- Closes the open end of a robot's drum-shaped shoulder housing and carries a fixed hollow shaft, on which a support arm turns.
- Datum: end face of the housing, on the drum's axis, outward positive, mm.
- Housing: Ø125 outside, Ø100 bore 13 deep, eight M3 threads on Ø113.
- Hollow shaft: Ø50 spigot, 4 long; Ø72 flange that seats at +4; four M3 countersunk screws on Ø62, 10 long, through the 4 mm flange. Cables pass through its Ø42 bore.
- The support arm's inner face sweeps past at +10.
- Radial load up to 400 N, acting 12.5 outside the shaft's seat.
- The shaft must run true to the housing's bore.
- Splashes of coolant. 1,000 a year.

The shaft has to run true to the housing, so everything that locates is round and about one axis. That makes it a turned part, in 6061-T6, drilled and then painted. Paint is thicker than its 0.02 mm fits, so the spigot, the bore, the threads, the rim's seat and the shaft's seat out to Ø73 are masked.

A Ø100 spigot, 5 mm long and 0.02 mm under size, centres it in the housing. The lead-ins on it and on the housing's bore take 0.5 mm each, so 4 mm bears, and the load presses on it with only 400 / (100 × 4) = 1 MPa. The rim is 4 mm thick and matches the drum's Ø125.

The Ø50 bore centres the shaft and leaves the way open for the cables. Around it the disc is 9 mm thick. The shaft's screws reach 6 mm past their flange, so all of that length finds thread.

Eight countersunk M3 screws hold the rim. Their heads end flush, and nothing stands out towards the arm that sweeps by 6 mm away.

Left dry, the two joints, which are plain metal, would let coolant in, and so would the shaft's four threads, which run through into the housing. So at assembly a thin bead of liquid gasket goes round the rim's seat, inside its screws, and another round the shaft's seat, inside its screws too; each has about 4 mm of flat seat to lie on. The screws are tightened while it is wet, so that metal still meets metal and the shaft sits square. The shaft's screws go in with threadlocker, which seals their holes. Whenever a joint is opened, its seat is cleaned and sealed afresh; the shaft's screws, once loosened, are cleaned and get fresh threadlocker too.

CAD program (CadQuery, mm):

```python
"""Drum end. z = 0 is its outer face, 4 mm outside the housing's end face, and +z points outward."""

import cadquery as cq

LEAD_IN = 0.5
FIT = 0.02
CLEARANCE = {3: 3.4, 4: 4.5, 5: 5.5, 6: 6.6, 8: 9, 10: 11}
DRUM_R = 62.5
DRUM_RIGHT = 88
BEARING_BORE = 50
SHAFT_CIRCLE = 62
ARM_SHAFT_SEAT = 92
DRUM_SPIGOT = 100
DRUM_CIRCLE = 113

DRUM_END_T, DRUM_END_RIM = 9, ARM_SHAFT_SEAT - DRUM_RIGHT
DRUM_END_PROFILE = [
    (BEARING_BORE / 2, -DRUM_END_T + 1),
    (BEARING_BORE / 2 + 1, -DRUM_END_T),
    (DRUM_SPIGOT / 2 - LEAD_IN, -DRUM_END_T),
    ((DRUM_SPIGOT - FIT) / 2, LEAD_IN - DRUM_END_T),
    ((DRUM_SPIGOT - FIT) / 2, -DRUM_END_RIM),
    (DRUM_R - 1, -DRUM_END_RIM),
    (DRUM_R, 1 - DRUM_END_RIM),
    (DRUM_R, -LEAD_IN),
    (DRUM_R - LEAD_IN, 0),
    (BEARING_BORE / 2 + LEAD_IN, 0),
    (BEARING_BORE / 2, -LEAD_IN),
]

part = cq.Workplane("XZ").polyline(DRUM_END_PROFILE).close().revolve(360, (0, 0), (0, 1))

# Against coolant, both seats get a bead of liquid gasket inside their screws, and threadlocker seals the shaft's through threads.
part = (
    part.faces(">Z").workplane(origin=(0, 0, 0))
    .polarArray(DRUM_CIRCLE / 2, 22.5, 360, 8)
    .cskHole(CLEARANCE[3], 2.24 * 3, 90)
)
part = (
    part.faces(">Z").workplane(origin=(0, 0, 0))
    .polarArray(SHAFT_CIRCLE / 2, 45, 360, 4)
    .hole(3)
)

result = part
```
